The plate behind a power supply's front holds fan, handle and bolt; 200,000 a year, damp indoor air. Datum: case front, mid-width, underside; x across, to the left seen from the front, d behind the front, z up. Inside the case: x ±51.7, z 0.8 to 40 (40.8 at the fan, where the lid is cut away up to x -4.5); beyond x 44.7 the lid steps down to the case's lip and leaves only 35.2.

Fan: 40 mm, behind the plate at x -25.3, z 20.8, holes on a 32 square, for 4 mm screws from the front. Handle pin: 4 mm, x 31.5, d 6.5, z 1.4 to 39.4; pulled forward with 440 N while the handle's heel presses back with 340 N at x 50. Handle arms, 4 thick, pass at z 9.9 and 30.9, x 27.1 to 40.

Bolt: 1.5 thick, z 30.9, d 10.8 to 20.8, slides 3.7 along x. Its 3 mm tail is at d 14.8; the spring bears at x 14. Its flag passes at x 22.3 to 28.5, z 20.4, 4 high.

Lamp rods: 3 mm, x 2.2, z 15, 20.4, 25.8.

M2.5 screws: sides d 4.5, z 7, 27; lid x 1.5, 40, d 4.5; floor x 31.5, d 12.5; panel x -47.4, 36.3, z 20.4.

Everything here needs holding in three directions, so I fold one 1 mm DC01 steel blank into a face, two cheeks, a roof and a foot. A progressive die makes it, and zinc protects it.

The pin runs between roof and foot, in 4.1 mm collars that stand 1.2 high. Behind its chamfer it bears on 1.2 mm of each, so 220 N an end gives 220 / (4 × 1.2) = 46 MPa. The foot's screw lies straight behind the pin, in line with the pull. The heel presses beside the cheek's bend, where the sheet is stiffest, not on open plate.

Two arms of the roof turn down. One has a slot for the bolt's tail and seats the spring at x 14; the other is a stay 0.15 mm behind the bolt's rear edge. With the slot in the cheek they guide the bolt all the way. Both slots are 1.8 high for its 1.5.

The fan inlet is 36.4 across. Nine M2.5 threads sit in extruded collars.

The model, in FreeCAD:

```python
"""Front plate. x and z are the brief's; y runs forward from the case's rear, so d = 265 - y."""

import FreeCAD as App
import Part
from FreeCAD import Vector
from math import cos, radians, sin, sqrt

WIDTH, HEIGHT, LENGTH = 105, 40.8, 265
SHEET, BEND_R = 0.8, 0.5
SIDE = WIDTH / 2
MIDDLE = HEIGHT / 2
LIP_X = 46
FAN_CUT = (-4.5, 235)  # inner corner of the cover's cut-out
THREAD = 2.5
COLLAR = 0.8
FRONT_SCREW_Y = 260.5
SIDE_SCREW_Z = (7, 27)
TOP_SCREWS = [(1.5, FRONT_SCREW_Y), (40, FRONT_SCREW_Y)]
FAN = 40
FAN_PITCH = 32
FAN_X, FAN_Z = -25.3, SHEET + FAN / 2
FAN_HOLES = [(FAN_X + i * FAN_PITCH / 2, FAN_Z + k * FAN_PITCH / 2) for i in (-1, 1) for k in (-1, 1)]
FAN_CLEAR = 4.4
PLATE = 1
PLATE_Y, PLATE_X, PLATE_BEND = LENGTH - PLATE, SIDE - SHEET, BEND_R + PLATE
INLET, CHEEK_Z, CHEEK_ENDS = 36.4, (3.2, 34), {-1: 256, 1: 241.5}
ROOF_X, ROOF_END, FOOT_X, FOOT_END = (-2.5, 43.5), 255, (24.5, 38.5), 249
GUIDE_X, GUIDE_Y, GUIDE_Z, STAY_X, STAY_Z = 14, (246.6, 253.8), 27, (30, ROOF_X[1]), 29
PANEL_SCREWS = [(-47.4, MIDDLE), (36.3, MIDDLE)]
PIVOT = (31.5, 258.5)
PIN_BEARING = 4.1
PIN_COLLAR = 1.2
SWING = 30
FOOT_SCREW = (PIVOT[0], 252.5)  # in line with the pull on the pin's lower end
RAIL = 4
RAIL_PITCH = 21
RAIL_Z = (MIDDLE - RAIL_PITCH / 2, MIDDLE + RAIL_PITCH / 2)
FINGER_AT = (1.5, -7)
NECK_SLOT_X = (27.1, 40)
RAIL_SLOT = RAIL + 0.5
CATCH_T = 1.5
CATCH_Y = (244.2, 254.2)
CATCH_Z = RAIL_Z[1]
TAIL = 3
TAIL_Y = 250.2
SHOULDER_X = 28.5
PLAY = 0.15
CATCH_WAY, STAY_Y = CATCH_Y[0] - 0.7, CATCH_Y[0] - PLAY  # where the slots in wall and cheek end; the stay guides the rear edge
TRAVEL = FINGER_AT[0] * (1 - cos(radians(SWING))) - FINGER_AT[1] * sin(radians(SWING))
FLAG_T = 2.5
FLAG_ARM = 4
FLAG_SLOT = (SHOULDER_X - (FLAG_T + TRAVEL) / 2, MIDDLE), FLAG_T + TRAVEL + 0.6, FLAG_ARM + 0.6
LAMP_X = 2.2
LAMP_Z = [MIDDLE + 5.4 * k for k in (1, 0, -1)]
PIPE_D = 3
X, Y, Z = Vector(1, 0, 0), Vector(0, 1, 0), Vector(0, 0, 1)


def slab(xs, ys, zs):
    """A box between two values of each coordinate."""
    size = [abs(b - a) for a, b in (xs, ys, zs)]
    return Part.makeBox(*size, Vector(min(xs), min(ys), min(zs)))


def plate_hole(x, z, d):
    """A round cutter through the front plate."""
    return Part.makeCylinder(d / 2, PLATE, Vector(x, PLATE_Y, z), Y)


def plate_slot(at, width, height):
    """A cutter through the front plate with rounded corners, centred on at in x and z."""
    x, z = at
    box = slab((x - width / 2, x + width / 2), (PLATE_Y, LENGTH), (z - height / 2, z + height / 2))
    corners = [e for e in box.Edges if abs(e.tangentAt(e.FirstParameter).y) > 0.9]
    return box.makeFillet(0.5, corners)


def flange(at, out, up, width, leg, t=PLATE):
    """A bend and its leg: the sheet runs along out to at, on its inner face, and turns up there."""
    outer, s = BEND_R + t, sqrt(0.5)
    normal = out.cross(up)
    start = at - normal * (width / 2)

    def point(u, v):
        return start + out * u + up * v

    outside = Part.Arc(point(0, -t), point(outer * s, BEND_R - outer * s), point(outer, BEND_R)).toShape()
    sides = Part.makePolygon([point(outer, BEND_R), point(outer, leg), point(BEND_R, leg), point(BEND_R, BEND_R)])
    inner = Part.Arc(point(BEND_R, BEND_R), point(BEND_R * s, BEND_R - BEND_R * s), point(0, 0)).toShape()
    end = Part.LineSegment(point(0, 0), point(0, -t)).toShape()
    return Part.Face(Part.Wire([outside, *sides.Edges, inner, end])).extrude(normal * width)


def collar_at(body, at, up, t=PLATE, d=THREAD, h=COLLAR):
    """An extruded hole, tapped if it has the thread's size; at lies on the face from which it rises."""
    depth = max(t, h) + 0.1
    collar = Part.makeCylinder((d + t) / 2, h, at, up)
    bore = Part.makeCylinder(d / 2, 2 * depth, at - up * depth, up)
    return body.fuse(collar).cut(bore)


def plate_outline():
    """The front plate's flat face, in x and z, with a relief beside each bend."""
    x, top, low = PLATE_X - PLATE_BEND, HEIGHT - SHEET - PLATE_BEND, SHEET + PLATE_BEND
    edge, sill, shoulder = x - 0.5, SHEET + 0.2, CHEEK_Z[1] + 1
    return [(-edge, sill), (FOOT_X[0] - 1.5, sill), (FOOT_X[0] - 1.5, low + 0.5), (FOOT_X[0], low + 0.5), (FOOT_X[0], low),
            (FOOT_X[1], low), (FOOT_X[1], low + 0.5), (edge, low + 0.5), (edge, CHEEK_Z[0]), (x, CHEEK_Z[0]), (x, CHEEK_Z[1]),
            (edge, CHEEK_Z[1]), (edge, shoulder), (LIP_X - 0.3, shoulder), (ROOF_X[1], top - 0.5), (ROOF_X[1], top), (ROOF_X[0], top),
            (ROOF_X[0], top - 0.5), (FAN_CUT[0] - 0.3, top - 0.5), (FAN_CUT[0] - 0.3, HEIGHT), (-LIP_X, HEIGHT), (-edge, shoulder),
            (-edge, CHEEK_Z[1]), (-x, CHEEK_Z[1]), (-x, CHEEK_Z[0]), (-edge, CHEEK_Z[0])]


roof, inside = HEIGHT - SHEET, PLATE_X - PLATE

openings = [plate_slot(*FLAG_SLOT)]
openings += [plate_slot((sum(NECK_SLOT_X) / 2, z), NECK_SLOT_X[1] - NECK_SLOT_X[0], RAIL_SLOT) for z in RAIL_Z]
openings.append(plate_hole(FAN_X, FAN_Z, INLET))
openings += [plate_hole(x, z, FAN_CLEAR) for x, z in FAN_HOLES]
openings += [plate_hole(LAMP_X, z, PIPE_D + 0.2) for z in LAMP_Z]

outline = [Vector(x, PLATE_Y, z) for x, z in plate_outline()]
plate = Part.Face(Part.makePolygon(outline + outline[:1])).extrude(Y * PLATE)
for opening in openings:
    plate = plate.cut(opening)

for side, end in CHEEK_ENDS.items():
    plate = plate.fuse(
        flange(Vector(side * (PLATE_X - PLATE_BEND), PLATE_Y, sum(CHEEK_Z) / 2), X * side, -Y, CHEEK_Z[1] - CHEEK_Z[0], PLATE_Y - end)
    )
    for z in SIDE_SCREW_Z:
        plate = collar_at(plate, Vector(side * inside, FRONT_SCREW_Y, z), X * -side)

# roof and foot carry the pivot pin; two arms of the roof carry the catch's guide and its stay
for part in (
    flange(Vector(sum(ROOF_X) / 2, PLATE_Y, roof - PLATE_BEND), Z, -Y, ROOF_X[1] - ROOF_X[0], PLATE_Y - ROOF_END),
    flange(Vector(sum(FOOT_X) / 2, PLATE_Y, SHEET + PLATE_BEND), -Z, -Y, FOOT_X[1] - FOOT_X[0], PLATE_Y - FOOT_END),
    slab((ROOF_X[0], GUIDE_X - PLATE_BEND - 0.5), (GUIDE_Y[1], ROOF_END), (roof - PLATE, roof)),
    slab((ROOF_X[0], GUIDE_X - PLATE_BEND), GUIDE_Y, (roof - PLATE, roof)),
    flange(Vector(GUIDE_X - PLATE_BEND, sum(GUIDE_Y) / 2, roof - PLATE), X, -Z, GUIDE_Y[1] - GUIDE_Y[0], roof - PLATE - GUIDE_Z),
    slab(STAY_X, (STAY_Y + BEND_R, ROOF_END), (roof - PLATE, roof)),
    flange(Vector(sum(STAY_X) / 2, STAY_Y + BEND_R, roof - PLATE), -Y, -Z, STAY_X[1] - STAY_X[0], roof - PLATE - STAY_Z),
):
    plate = plate.fuse(part)

slot = (CATCH_Z - CATCH_T / 2 - PLAY, CATCH_Z + CATCH_T / 2 + PLAY)
plate = plate.cut(slab((GUIDE_X - PLATE, GUIDE_X), (TAIL_Y - TAIL / 2 - PLAY, TAIL_Y + TAIL / 2 + PLAY), slot))
plate = plate.cut(slab((inside, PLATE_X), (CATCH_WAY, CATCH_Y[1] + PLAY), slot))

for z, up in ((roof - PLATE, -Z), (SHEET + PLATE, Z)):
    plate = collar_at(plate, Vector(*PIVOT, z), up, d=PIN_BEARING, h=PIN_COLLAR)
for x, y in TOP_SCREWS:
    plate = collar_at(plate, Vector(x, y, roof - PLATE), -Z)
plate = collar_at(plate, Vector(*FOOT_SCREW, SHEET + PLATE), Z)
for x, z in PANEL_SCREWS:
    plate = collar_at(plate, Vector(x, PLATE_Y, z), -Y)

result = plate.removeSplitter()
Part.show(result)
```
